- Middle piece of a shaft coupling: passes up to 0.5 N m, and turns at up to 600 rpm, between a live shaft and an earthed one, 4.5 kV peak apart.
- Datum: its mid-plane, z = 0.
- Two spring-steel discs, 33 mm outside, 19 mm bore, 0.3 mm thick, lie at z = ±6. Each is held to this part by two M2.5 x 6 screws at x = ±13 mm.
- Each disc also carries two steel screw heads at y = ±13 mm, 4.7 mm across, which stand 1.4 mm toward this part.
- The discs must be free to flex everywhere but at this part's own screws.
- Runs in a bore of 38 mm.
- Shafts up to 125 °C.
- 3,000 a year.

Between the two discs there are 12 mm of height, and steel screw heads reach into it from both sides. The surest barrier is a closed wall across the middle, so the part is a double cup: a 2 mm web with a 1.6 mm rim, 35 mm across. The heads reach 0.4 mm into the cups and are 9.2 mm apart, with the web between them.

Two 6.5 mm bosses at x = ±13 carry the discs. They stand 1 mm higher than the rim on each side, so the discs touch nothing else and can flex.

At 0.5 N m each boss passes 0.5 / 0.026 = 19 N. PEEK carries that easily at 125 °C and moulds with even walls and 1° of draft. The holes are cored right through and tapped M2.5. Steel screws would end only 0.6 mm apart in there and spark across, so these screws must be PEEK too.

The model, in build123d:

```python
"""Coupling insulator."""

from build123d import *

DRAFT = 1
EAR_R = 13
SPACER_D, SPACER_H, SPACER_PAD = 35, 12, 1
SPACER_WALL, SPACER_WEB, BOSS_D = 1.6, 2, 6.5
UP = (Align.CENTER, Align.CENTER, Align.MIN)
CUT = Mode.SUBTRACT


def rod(d, low, high, mode=Mode.ADD):
    """A round along z, at each current location of the part being built."""
    with Locations((0, 0, low)):
        Cylinder(d / 2, high - low, align=UP, mode=mode)


def bore(d, low, high):
    rod(d, low, high, CUT)


hole = 2.5

with BuildPart() as p:
    with BuildSketch():
        Circle(SPACER_D / 2)
    extrude(amount=SPACER_H / 2 - SPACER_PAD, taper=DRAFT)
    with BuildSketch(Plane.XY.offset(SPACER_WEB / 2)):  # the closed web parts the live shaft from the motor's
        Circle(SPACER_D / 2 - SPACER_WALL)
    extrude(amount=SPACER_H / 2, taper=-DRAFT, mode=CUT)
    fillet(p.edges().group_by(Axis.Z)[1], 0.6)
    with BuildSketch():
        with Locations((EAR_R, 0), (-EAR_R, 0)):
            Circle(BOSS_D / 2)
    extrude(amount=SPACER_H / 2, taper=DRAFT)
    with Locations((EAR_R, 0), (-EAR_R, 0)):
        bore(hole, 0, SPACER_H / 2)  # M2.5 for screws of PEEK: steel tips would spark here
    mirror(about=Plane.XY)

result = p.part
```
